In a gantry robot, a 16 mm ball screw moves the bridge. This part holds the free end of the screw and stops the nut if it overruns.

Heights and widths are from the screw's axis, lengths from the front end of the pad.

- It stands on a steel pad 23 below the axis. The pad is 8 thick and can be drilled and tapped.
- A ball bearing, 26 outside and 8 wide, sits on the screw at 2 to 10. It must be free to slide as the screw warms. The 16 mm thread begins right behind it.
- The nut's flange must stop at 19, against a polyurethane ring of 18 x 28 x 5 glued to this part.
- A sheet cover rests on top, 24 above the axis, held by an M3 screw at 6.
- Room: 29 to the cover's wall on one side, 30 to passing carriages on the other.
- Worst push: 2100 N toward the front.
- 100 a year.

The screw's axis must repeat from robot to robot, so the block is milled from 6061 and set by two 4 mm dowels. It is 54 wide, 47 high and 14 thick.

The 26 mm seat is 11 deep, which leaves the bearing 1 mm behind it. The screw is held at its rear end, so warming moves the bearing forward, away from the floor, where it has 2 mm of seat: a 428 mm screw grows only 0.15 mm over 30 K. The 3 mm floor left at the seat's end backs the buffer ring, and its 18 mm hole clears the thread.

Two M5 screws hold the block. A 2100 N push, 23 mm up, tips it about its front edge, 7 mm from the screws: 2100 x 23 / 7 = 6.9 kN, or 3.5 kN each, below the roughly 6 kN that an M5 is tightened to. Their heads are sunk down to axis height, so short screws do. At ±20.5 the sinks leave 2.7 mm to the bearing seat and 1.7 mm to the outside.

CAD program (CadQuery, mm):

```python
"""Y front housing."""

import cadquery as cq

BOTH = (-1, 1)
CLEAR = {3: 3.4, 4: 4.5, 5: 5.5}
HEAD_ROOM = {3: 6.5, 4: 7.5, 5: 9.5}
LEAD_IN = 0.5
SLIP = 0.02
SHEET = 2
COVER_Z = 350
B6000 = (10, 26, 8)
PAD_Z = 301
Y_SCREW_Z = 324
Y_BLOCK_W, Y_HOLD_GRIP = 54, 23
Y_FRONT = dict(thick=14, m=5, holds=[(s * 20.5, 7) for s in BOTH], dowels=[(s * 12, 7) for s in BOTH], cover=6)

low, high = PAD_Z - Y_SCREW_Z, COVER_Z - SHEET - Y_SCREW_Z
thick, m = Y_FRONT["thick"], Y_FRONT["m"]
bore = B6000[1]
dowel = 4 + SLIP
dowels = [(x, -y) for x, y in Y_FRONT["dowels"]]  # seen from below

# On the screw's axis; its top carries the cover.
block = (
    cq.Workplane("XY", origin=(0, 0, low))
    .box(Y_BLOCK_W, thick, high - low, centered=(True, False, False))
)

# A bored seat with its lead-in.
block = (
    block.faces("<Y").workplane(origin=(0, 0, 0))
    .cskHole(bore, bore + 2 * LEAD_IN, 90, depth=thick - 3)
)

block = (
    block.faces(">Z").workplane(origin=(0, 0, 0))
    .pushPoints(Y_FRONT["holds"])
    .cboreHole(CLEAR[m], HEAD_ROOM[m], high - low - Y_HOLD_GRIP)
)

# A blind reamed hole, drilled deeper than the reamer goes.
block = (
    block.faces("<Z").workplane(origin=(0, 0, 0))
    .pushPoints(dowels)
    .cskHole(dowel, dowel + 2 * LEAD_IN, 90, depth=9)
    .faces("<Z").workplane(origin=(0, 0, 0))
    .pushPoints(dowels)
    .hole(round(dowel) - 0.3, 9 + 2)
)

block = (
    block.faces(">Z").workplane(origin=(0, Y_FRONT["cover"], 0))
    .hole(3, high)
)

block = block.faces("<Y").workplane(origin=(0, 0, 0)).hole(18, thick)

result = block
```
